This cover closes the battery module of a toy quadcopter for good; nobody should get at the lithium cell inside. Datum: the joint with the box is z 0, centred, z outward, x toward the connectors, mm.
- Box: 50 x 28 outline, corner at (-x, -y) cut by 3, opening 47.8 x 25.8. Its walls, 1.1 thick, step in behind the pinch tabs: from x -11.6 to 6.5 the opening is 20.6 wide. The +x end has a notch for the USB socket, 8.8 wide about y 0 and open to the lid.
- Two pinch tabs in the box's long sides need free movement from x -10.5 to 5.4, within 2.6 of each side.
- Charge board inside: 9.4 x 25.4, centre x 18.9, top face at z -3.3. It is pulled toward the lid whenever the module is unplugged.
- Receptacle on that board: 9 x 4 at (18.9, -8.6), top at z 1; it must stay reachable.
- The craft's bay has its roof at z 1.2, and the lid enters it first.
- 200,000 a year.

The lid has to stay shut for good, so I weld it on by ultrasound. It is moulded in ABS, which welds well to a box of the same plastic. A face that is moulded flat doesn't melt evenly enough to be sure of the joint, so the weld face has a pointed ridge, 0.5 mm wide and 0.25 mm high, along the middle of the box's walls. It follows them where they step in behind the tabs, and stops 0.2 mm short of the USB notch on each side. The model shows the lid as it is moulded; in the weld the ridge melts and the face comes down on the box.

With the bay's roof at 1.2 mm I make the plate 1 mm thick, level with the receptacle's top. Its outer edge has a 0.6 mm chamfer, because it leads the module into the bay. Both long sides are notched where the pinch tabs move.

Short lips, 0.8 mm deep, drop into the box and centre the lid before welding. They taper, so they find their way in. While the lid still stands on its ridge they have 0.19 mm a side, which keeps the ridge's point well on the 1.1 mm walls; once it is welded they have 0.1 mm.

Two round posts reach down to 0.1 mm above the charge board. When the module is unplugged, the contacts pull the board toward the lid, and these posts stop it. The window round the receptacle is 10 x 5 mm inside and narrows to 9.4 x 4.4 mm outside, so the lid slips over it easily.

The model, in CadQuery:

```python
"""Battery lid. z = 0 is the face that is welded on the case."""

import math
import cadquery as cq

DRAFT = 1
FINE_DRAFT = 0.6  # slender posts, ribs and bores
WALL = 1  # ABS mouldings
SIDE_WALL = 1.1  # their upright walls
PLAY = 0.2
LEAD_IN = 0.3
WIDE_LEAD_IN = 0.6
RIB_T = 1.2
PACK_L, PACK_W, PACK_H, PACK_CORNER_R = 50, 28, 11, 1.5
PACK_KEY = 3  # one corner is cut off, so the module can't go in reversed
CASE_H = PACK_H - WALL
LATCH_ROOT, LATCH_TIP, LATCH_T, LATCH_GAP = -10.5, 4, 1.2, 1.4  # pinch tab in each long side of the module
LIP_H, LIP_TAPER = 0.8, 20  # locates the lid
RIDGE_W, RIDGE_H, RIDGE_BEND_R = 0.5, 0.25, 0.7  # energy director, which melts in the weld
USB_NOTCH_W = 8.8  # USB Micro-B
CHARGER_X = 18.9
CHARGER_Z = 5.9
CONTACT_Y = -8.6
CONTACT_L = 9
CONTACT_W = 4
BOARD_T = 0.8


def lean(height, angle=DRAFT):
    """How far a drafted wall moves over that height."""
    return height * math.tan(math.radians(angle))


def turned(*points):
    """A solid of revolution from (radius, z) corners."""
    return cq.Workplane("XZ").polyline(points).close().revolve(360, (0, 0, 0), (0, 1, 0))


def spigot(d, height, angle=FINE_DRAFT):
    """A peg with a chamfered tip."""
    r, up = d / 2, math.copysign(1, height)
    return turned((0, 0), (r + lean(abs(height) - LEAD_IN, angle), 0), (r, height - up * LEAD_IN), (r - LEAD_IN, height), (0, height))


def pack_outline(grow=0.0, corner=PACK_CORNER_R):
    """Plan of the module, with its keyed corner."""
    return (
        cq.Sketch()
        .rect(PACK_L + 2 * grow, PACK_W + 2 * grow)
        .vertices("<X and <Y")
        .chamfer(PACK_KEY + grow * (2 - math.sqrt(2)))
        .reset()
        .vertices()
        .fillet(corner)
        .reset()
    )


def weld_ridge():
    """A pointed ridge along the middle of the case's walls, open at the USB notch. Its root is sunk in the lid."""
    half = SIDE_WALL / 2
    latches = (
        cq.Workplane(origin=((LATCH_ROOT + LATCH_TIP + LATCH_GAP) / 2, 0, 0))
        .rarray(1, PACK_W, 1, 2)
        .rect(LATCH_TIP + LATCH_GAP - LATCH_ROOT + SIDE_WALL, 2 * (LATCH_T + LATCH_GAP + half))
        .extrude(WALL)
    )
    middle = (
        cq.Workplane()
        .placeSketch(pack_outline(-half, PACK_CORNER_R - half))
        .extrude(WALL)
        .cut(latches)
        .edges("|Z")
        .filter(lambda e: LATCH_ROOT - SIDE_WALL < e.Center().x < LATCH_TIP + LATCH_GAP + SIDE_WALL)
        .fillet(RIDGE_BEND_R)
    )
    path = middle.faces("<Z").wires().val()
    return (
        cq.Workplane(cq.Plane(path.startPoint(), (0, 0, 1), path.tangentAt(0)))
        .polyline([(RIDGE_H, -RIDGE_W), (RIDGE_H, RIDGE_W), (-RIDGE_H, 0)])  # RIDGE_W wide at the weld face
        .close()
        .sweep(cq.Workplane(obj=path))
        .cut(cq.Workplane().box(4 * WALL, USB_NOTCH_W + 2 * PLAY, 4 * RIDGE_H).translate((PACK_L / 2, 0, 0)))
    )


inner_l, inner_w = PACK_L - 2 * SIDE_WALL - PLAY, PACK_W - 2 * SIDE_WALL - PLAY

lid = cq.Workplane().placeSketch(pack_outline()).extrude(WALL).faces(">Z").edges().chamfer(WIDE_LEAD_IN)

# clear of the pinch tabs
lid = lid.cut(
    cq.Workplane(origin=((LATCH_ROOT + LATCH_TIP + LATCH_GAP) / 2, 0, 0))
    .rarray(1, PACK_W, 1, 2)
    .rect(LATCH_TIP + LATCH_GAP - LATCH_ROOT, 2 * (LATCH_T + LATCH_GAP))
    .extrude(WALL)
    .edges("|Z")
    .fillet(0.5)
)

lid = lid.union(
    cq.Workplane(origin=(-inner_l / 2 + RIB_T / 2, 0, 0))
    .rect(RIB_T, inner_w / 2)
    .extrude(-LIP_H, taper=LIP_TAPER)
)
lid = lid.union(
    cq.Workplane(origin=(-4, 0, 0))
    .rarray(inner_l - 20, inner_w - RIB_T, 2, 2)
    .rect(6, RIB_T)
    .extrude(-LIP_H, taper=LIP_TAPER)
)
lid = lid.union(
    cq.Workplane(origin=(inner_l / 2 - RIB_T / 2, 8, 0))
    .rect(RIB_T, 4)
    .extrude(-LIP_H, taper=LIP_TAPER)
)

lid = lid.union(weld_ridge())

peg = spigot(1.4, CHARGER_Z + BOARD_T + PLAY / 2 - CASE_H)  # keep the charge board on its ledges
for side in (-1, 1):
    lid = lid.union(peg.translate((CHARGER_X, side * (inner_w / 2 - 0.8), 0)))

lid = lid.cut(
    cq.Workplane(origin=(CHARGER_X, CONTACT_Y, 0))
    .rect(CONTACT_L + 2 * (PLAY + LEAD_IN), CONTACT_W + 2 * (PLAY + LEAD_IN))
    .extrude(WALL, taper=math.degrees(math.atan(LEAD_IN / WALL)))
)

result = lid
```
